In front of the driver of a 1:20 forklift stands a panel that carries the dashboard. Design that panel.
Positions in mm: x forward from the front axle, y sideways, z up from the floor.
- Deck: 1.5 thick, top at z 39, with slots 1.75 long (x) by 4.25 wide at (-1.55, ±10). Its underside can be reached.
- Fenders: outside y ±19, their tops rise forward at 9 degrees, to z 44 at x -0.8.
- Dashboard: rests level at z 62.2, front edge at x -7.6. Ribs under it reach out to y ±24.15.
- Tilt barrels: 5 diameter, one each side at y ±21.5, pass through from a pivot at x -14, z 45, and swing between 9 and 23 degrees above level.
- Loads: the dashboard and knocks from fingers.
- Must match the yellow-orange painted bodywork.
- 20,000 a year.

The panel has to run from the slots at the deck to the dashboard's front edge, 6.9 mm further back and 23.2 mm higher, so it leans 16.5 degrees. I make it in die-cast zinc, which takes the same paint as the bodywork.

In plan it is a shallow U: a 1.5 mm front and two sides 7.6 mm deep, thinning to 1.1 mm at their rear edges. The sides stiffen the front and hold the dashboard's ribs between them. The die parts along the leaning front, so two plain halves are enough.

The outer feet are cut to the fenders' slope with 0.1 mm of room. Inside each one a notch rises to z 53, which clears the barrel at its steepest.

Two flat tangs, 1.5 x 4 mm, go through the deck and are peened over below. Being flat, they also keep the panel square, and no screws show.

The model, in CadQuery:

```python
"""Cowl."""

from math import radians, tan
import cadquery as cq

WALL = 1.5
STAKE_RIM = 0.5
STAKE_H = 0.7
SILL_Z = 12
ARCH_Z = 35
DECK_Z = 39
FLAP_X = -26.8
FLAP_LEAN = 15
KNEE_Z = 41.1
FENDER_RISE = 9
WELL_Y = 19.2
COWL_X, COWL_DEPTH, COWL_Y, COWL_Z, COWL_LEAN = -0.8, 7.6, 25.5, 62.2, 16.5
COWL_TANGS, COWL_NOTCH = [(COWL_X - WALL / 2, y) for y in (-10, 10)], 53
COWL_TANG = (WALL, 4)
SIDES = (-1, 1)


def slope(angle):
    return tan(radians(angle))


def flap_x(z):
    return FLAP_X + (z - SILL_Z) * slope(FLAP_LEAN)


def fender_z(x):
    return KNEE_Z + (x - flap_x(KNEE_Z)) * slope(FENDER_RISE)


def cowl_x(z):
    return COWL_X - (z - DECK_Z) * slope(COWL_LEAN)


def mirrored(half):
    return half + [(u, -v) for u, v in reversed(half)]


def staked_tang(at, size, seat, staked):
    """A flat tang through the deck: with its head, or as cast, longer by the same volume."""
    (w, t), end, grow = size, seat - WALL, 2 * STAKE_RIM
    tip = end - (0 if staked else STAKE_H * (w + grow) * (t + grow) / (w * t))
    tang = cq.Workplane("XY", origin=(*at, seat)).rect(w, t).extrude(tip - seat)
    if staked:
        head = cq.Workplane("XY", origin=(*at, end)).rect(w + grow, t + grow).extrude(-STAKE_H)
        tang = tang.union(head)
    return tang


def cowl_foot():
    return [(x, fender_z(x) + 0.1) for x in (-30, COWL_X)] + [(COWL_X, 0), (-30, 0)]


staked = True

rear = COWL_X - COWL_DEPTH
outline = mirrored([(COWL_X, COWL_Y), (rear, COWL_Y - 0.1), (rear, COWL_Y - 1.2), (COWL_X - WALL, COWL_Y - 1.3)])
leaning = cq.Solid.extrudeLinear(
    cq.Wire.makePolygon([cq.Vector(x, y, DECK_Z) for x, y in outline], close=True),
    [],
    cq.Vector(cowl_x(COWL_Z) - COWL_X, 0, COWL_Z - DECK_Z),
)
top = (
    cq.Workplane("XZ")
    .polyline([(cowl_x(COWL_Z), COWL_Z), (-20, COWL_Z - 0.15), (-20, 70), (0, 70)])
    .close()
    .extrude(30, both=True)
)
cowl = cq.Workplane(obj=leaning).cut(top)

well, side = WELL_Y - 0.4, COWL_Y - 1.3
for s in SIDES:  # the sides stand on the fenders; the tilt barrels pass inside them
    foot = cq.Workplane("XZ", origin=(0, s * well, 0)).polyline(cowl_foot()).close().extrude(-s * (30 - well))
    notch = (
        cq.Workplane("YZ", origin=(-20, 0, 0))
        .center(s * (well + side) / 2, (ARCH_Z + COWL_NOTCH) / 2)
        .rect(side - well, COWL_NOTCH - ARCH_Z)
        .extrude(20)
    )
    cowl = cowl.cut(foot).cut(notch)

for at in COWL_TANGS:
    cowl = cowl.union(staked_tang(at, COWL_TANG, DECK_Z, staked))

result = cowl
```
